A plastic socket is screwed onto a flat plastic cover by two 2 mm screws, and the joint must keep out water jets and oil splash at up to about 100 °C. The seal is yours.

The socket's underside has a groove for it, 1.25 mm wide and 1 mm deep. The groove's inner edge is a rounded rectangle of 17.7 × 10.7 mm with 3.85 mm corners. When the screws are tight, the two plastic faces touch. The screws are small and the socket's flange is only 2.4 mm thick, so the seal must not push hard enough to bow it. It is fitted by hand, 40,000 times a year.

Oil splash points to nitrile. The path is a rounded rectangle rather than a circle, so I mould the ring to shape; a stretched O-ring would lie against the groove's inner edge, but to be squeezed by a fifth its cord must be 1.25 mm thick. That is 1.23 mm², which all but fills the groove's 1.25 mm².

The section is a plain strip, 0.8 mm wide and 1.3 mm high. In a groove 1 mm deep it is squeezed by 0.3 mm, or 23 percent, and then the plastic faces stop the screws.

Rubber changes shape but not volume, so it needs somewhere to go. The section is 0.8 × 1.3 = 1.04 mm² in a groove of 1.25 mm², a fill of 83 percent. A strip as wide as the groove would have 1.63 mm² and would hold the joint open or bow the flange.

The ring measures 18.15 × 11.15 mm inside, which centres it with about 0.2 mm of air on both sides, so it drops in easily. Dry, it would drop out as easily when the socket is turned over onto the cover, and could then be pinched between the faces. So the fitter first wipes a smear of mineral-oil grease, which nitrile bears, onto the groove's floor, and this holds the ring until the screws are tight. The ring weighs less than 0.1 g, so a film of about 0.05 mm is enough. It takes 0.06 mm² of the 0.21 mm² that the rubber leaves free.

CAD program (FreeCAD, mm):

```python
"""Signal gasket. A smear of grease holds it in the socket's groove until the screws are tight."""

import math

import FreeCAD as App
import Part
from FreeCAD import Vector

GASKET_W = 0.8
GASKET_H = 1.3
GASKET_GROOVE = 1.25
GASKET_LAND = 0.85
PORT = (16, 9, 3)  # the opening under the socket: length, width, corner radius


def rounded_rectangle(length, width, radius):
    """A face in XY, centred on the origin."""
    x, y = length / 2 - radius, width / 2 - radius
    arcs = []
    for i, (cx, cy) in enumerate(((x, y), (-x, y), (-x, -y), (x, -y))):
        circle = Part.Circle(Vector(cx, cy, 0), Vector(0, 0, 1), radius)
        arcs.append(Part.Arc(circle, i * math.pi / 2, (i + 1) * math.pi / 2))
    edges = []
    for i, arc in enumerate(arcs):
        edges.append(Part.LineSegment(arcs[i - 1].EndPoint, arc.StartPoint).toShape())
        edges.append(arc.toShape())
    return Part.Face(Part.Wire(edges))


def band(size, land, width):
    """A ring of that width, which keeps a land round a rounded opening."""
    outer, inner = [
        rounded_rectangle(size[0] + 2 * grow, size[1] + 2 * grow, size[2] + grow)
        for grow in (land + width, land)
    ]
    return outer.cut(inner).Faces[0]


GASKET_PLAY = (GASKET_GROOVE - GASKET_W) / 2

seal = band(PORT, GASKET_LAND + GASKET_PLAY, GASKET_W).extrude(Vector(0, 0, GASKET_H))

result = seal
Part.show(result)
```
